Two rails run lengthwise under the deck of a bench-top anaerobic chamber and pass its weight to four levelling feet. Design the rail.

The deck is a 1.9 mm sheet of stainless steel 304, 2,221 mm long. Measure from its left end and its underside. The feet stand at 494 and 1,474 mm, on the rail's centreline. Each has an M8 stud that passes through a threaded insert with a round 11 mm body, set from below. The stud's tip comes to 7.1 mm below the deck and needs some room for levelling.

The worst load is at the right. A housing with a full incubator, about 900 N, is centred 390 mm beyond the right feet, and the two rails share it.

The deck's skirt hangs 33 mm below its underside and should hide the rail. Behind the rear rail a cable cover starts 28 mm from the centreline. Spilt disinfectant may reach the rail. We build 100 chambers, so 200 rails, a year.

The rail has to carry a long overhang in 33 mm of height and let a foot's stud rise inside it. A closed tube does both. It is 50.8 x 31.75 mm with a 3 mm wall, sawn to the deck's full 2,221 mm, so the overhanging housing is supported to its end.

The worst section is at the right foot, where the hole weakens the lower wall: 450 N x 390 mm / 3,600 mm³ = 49 MPa, well below the yield of 304.

The tube hides behind the skirt with 1.3 mm to spare. Its half width of 25.4 mm clears the cable cover by 2.6 mm. The stud's tip stays 4 mm below the upper wall, which leaves room for levelling.

The two 11 mm holes go through the lower wall only, so the face that is welded to the deck stays whole. Stainless steel 304 matches the deck for welding and stands spilt disinfectant. Stock tube needs only a saw cut and two drilled holes, which suits 200 a year.

CAD program (build123d, mm):

```python
"""Base rail. The origin is 984 mm from the deck's left end and 15.875 mm below its underside, in the middle of the tube; z points up."""

from build123d import *

DECK_ENDS = (-984, 1237)
RAIL_W = 50.8
RAIL_H = 31.75
RAIL_WALL = 3
RAIL_R = 4
FOOT_X = 490
CUT = Mode.SUBTRACT


def on(frame, points, height=0):
    return [frame * Pos(u, v, height) for u, v in points]


def grid(us, vs):
    return [(u, v) for u in us for v in vs]


HERE = Location()


def pierce(where, d, reach=7):
    with Locations(*where):
        Cylinder(d / 2, 2 * reach, mode=CUT)


with BuildPart() as rail:
    with BuildSketch(Plane.YZ.offset(DECK_ENDS[0])):
        RectangleRounded(RAIL_W, RAIL_H, RAIL_R)
        offset(amount=-RAIL_WALL, mode=CUT)
    extrude(amount=DECK_ENDS[1] - DECK_ENDS[0])
    pierce(on(HERE, grid([-FOOT_X, FOOT_X], [0]), -RAIL_H / 2), 11)

result = rail.part
```
